Each rear post of a robot's load frame, a 30 mm square stainless tube with 3 mm wall, needs a foot to stand on. Measure from the post's axis, toward the robot's middle. The supporting aluminium lug begins only 2 mm in, and its two M8 threads are 40 mm in, 15 mm to either side of the centre line. Round each screw a 20 mm steel ring holds the foot 3 mm above the lug; a plastic hood fills the rest of that gap and should carry nothing. The hood's top is flat out to the post's axis, then rounds down at 18 mm radius. On a side slope with full payload the post brings down 3 kN and bends the foot outward with another 40 N m. Water that gets into the post has to drain. The frame is washed often, and 60 feet a year are needed, for left and right.

The post stands beside its support, so the foot is a short cantilever. From the rings' edge to the post's axis is 30 mm, so 3 kN and the post's 40 N m bend the foot with 130 N m. A plate 54 mm wide and 10 mm thick has 900 mm³ there, which gives 144 MPa. That is about 70% of the yield of 304, which also welds to the post and needs no paint.

The plate is laser cut. At 54 mm wide and 5 mm past the post's outer face, it leaves a ledge all round for the weld. The 9 mm screw holes are far enough from the post for a key to reach the heads. A third hole drains the tube. Under the post's axis the hood would all but close it: even at the hole's outer edge the gap would be only 0.6 mm. So it lies 6 mm outward, where the gap at that edge is over 3 mm and the hole is still within the tube's bore.

Toward the robot's middle the plate narrows to 20 mm, since beyond the screws it carries almost nothing. It is symmetrical about its centre line, so one piece serves both sides.

CAD program (CadQuery, mm):

```python
"""Rear foot. x runs outward from the robot's middle, with the post's axis at x = 250; z = 0 is the underside, which lies on the rings."""

import cadquery as cq

CLEAR = {3: 3.4, 4: 4.5, 5: 5.5, 6: 6.6, 8: 9, 10: 11, 12: 13.5, 16: 17.5}
LUG_BOLTS = [(210, -15), (210, 15)]
RAIL_X = 250
RAIL_FOOT_T = 10

x0 = 188
x1 = 270
bolts = LUG_BOLTS

foot = (
    cq.Workplane("XY")
    .polyline([(x0, -10), (x0 + 16, -27), (x1, -27), (x1, 27), (x0 + 16, 27), (x0, 10)])
    .close()
    .extrude(RAIL_FOOT_T)
    .edges("|Z and <X")
    .fillet(4)
    .edges("|Z and (<Y or >Y)")
    .fillet(6)
    .faces(">Z")
    .workplane(origin=(0, 0, 0))
    .pushPoints([*bolts, (RAIL_X + 6, 0)])  # the last one drains the tube, 6 outward of its axis, where the hood rounds down
    .hole(CLEAR[8])
)

result = foot
```
